Inside one leg of a robot's wrist, a long shaft links a bevel wheel at the top to a spur pinion at the bottom. Heights are from the pinion's lower face.

- Pinion: 0 to 10.6 mm. Lower bearing: 10.6 to 15.6 mm.
- Upper bearing: 144 to 149 mm. Shim: 0.3 mm as drawn, chosen at assembly from 0.1 to 0.5 mm. Bevel wheel: up to 160 mm with the drawn shim.
- Both bearings and both gears have 8 mm bores. The gears' bores have a flat 3.5 mm from the axis.
- The leg's hole is 13 mm wide between the bearings.
- Peak torque 2.8 N m, in both directions. Wind-up shows at the welding wire's tip.
- Both gears must come off for service, and neither may creep along the shaft.
- Greased; 1,500 a year.

Wind-up sets the diameter. Between the bearings the shaft stays at the drawn bar's 10 mm, which twists 0.26° at 2.8 N m. At 8 mm it would twist 0.64°. The 13 mm hole still leaves 1.5 mm all round.

The ends are turned and ground to 7.99 mm, which leaves a shoulder at 15.6 and at 144 mm. Each gear is clamped against its shoulder through the bearing's inner ring by an M4 screw in the shaft's end. The shaft stops short of each gear's outer face, so the screw pulls on the gear and not on the shaft. At the pinion 0.3 mm is enough. At the bevel wheel 0.3 mm would shrink to 0.1 mm with the thinnest shim, and a bearing may be 0.12 mm under its width, so the screw could bottom on the shaft and leave the wheel loose. The top end therefore stops at 159.4 mm, which is 0.6 mm short with the drawn shim and still 0.28 mm in that worst case. A flat at each end carries the torque. Each runs 0.4 mm in under its bearing: if the upper one ended at the bearing's face, at 149 mm, its end would hold the wheel 0.02 mm off the thinnest shim on such a bearing.

The steel is 42CrMo4. Stress in the flatted ends stays under 40 MPa, so the shaft needs no hardening.

CAD program (OpenSCAD, mm):

```openscad
// Twist shaft, z up from the pinion's lower face.
//
// T_SHAFT_TOP, T_CEILING, T_SHAFT_BEARINGS and T_SHAFT_END count from the wrist's bend axis, 166 mm above that face.

$fn = 96;
eps = 0.01;

LEAD_IN = 0.5;
SHOULDER_LEAD_IN = 0.2;
PITCH = 0.7;  // M4, ISO 261
SHAFT_FLAT = 3.5;
JOURNAL = 7.99;
SHOULDER = 10;
NIP = 0.3;
WHEEL_NIP = 0.6;  // at the bevel wheel, whose shim may be 0.2 thinner than drawn and its bearing 0.12 under width
F688 = [8, 16, 5];
F688_FLANGE = 1.1;
END_FLOAT = 0.3;  // the upper bearing locates the shaft; the lower one's flange stands so far clear of the leg, so that no clamping force passes the balls
T_SHAFT_LONG = 160;
T_SHAFT_TOP = -6;
T_CEILING = -154;
T_SHAFT_BEARINGS = [-17, T_CEILING - F688_FLANGE - END_FLOAT];  // their outer faces
T_SHAFT_END = T_SHAFT_TOP - T_SHAFT_LONG;
T_PINION_LONG = T_SHAFT_BEARINGS[1] - T_SHAFT_END;
T_SHOULDERS = [T_PINION_LONG + F688[2], T_SHAFT_BEARINGS[0] - F688[2] - T_SHAFT_END];  // each gear is clamped against one, through its bearing's inner ring

SHAFT_THREAD = 9;
T_SHAFT_FLATS = [[0, 11], [T_SHAFT_LONG - 11.4, T_SHAFT_LONG]];  // each runs 0.4 in under its bearing, so that no gear meets the flat's end

// A cylinder from z = start to end, with a chamfer on both rims.
module broken(d, start, end, size = LEAD_IN) {
    rotate_extrude()
        polygon([
            [0, start], [d / 2 - size, start], [d / 2, start + size],
            [d / 2, end - size], [d / 2 - size, end], [0, end]
        ]);
}

module flat(start, end, height = SHAFT_FLAT) {
    translate([height, -4, start])
        cube([2, 8, end - start]);
}

// A threaded hole down from z = 0, with the pilot hole that is drilled ahead of the tap.
module tapped(d, depth) {
    pilot = d - PITCH;
    pilot_depth = depth + 2 * PITCH;
    rotate_extrude()
        polygon([
            [0, -pilot_depth - 0.18 * pilot], [pilot / 2, -pilot_depth], [pilot / 2, -depth],
            [d / 2, -depth], [d / 2, eps], [0, eps]
        ]);
}

module shaft_threads(top, bottom) {
    translate([0, 0, top])
        tapped(4, SHAFT_THREAD);
    translate([0, 0, bottom])
        rotate([180, 0, 0])
            tapped(4, SHAFT_THREAD);
}

difference() {
    union() {
        broken(JOURNAL, NIP, T_SHAFT_LONG - WHEEL_NIP);
        broken(SHOULDER, T_SHOULDERS[0], T_SHOULDERS[1], SHOULDER_LEAD_IN);
    }
    shaft_threads(T_SHAFT_LONG - WHEEL_NIP, NIP);
    for (sizes = T_SHAFT_FLATS)
        flat(sizes[0], sizes[1]);
}
```
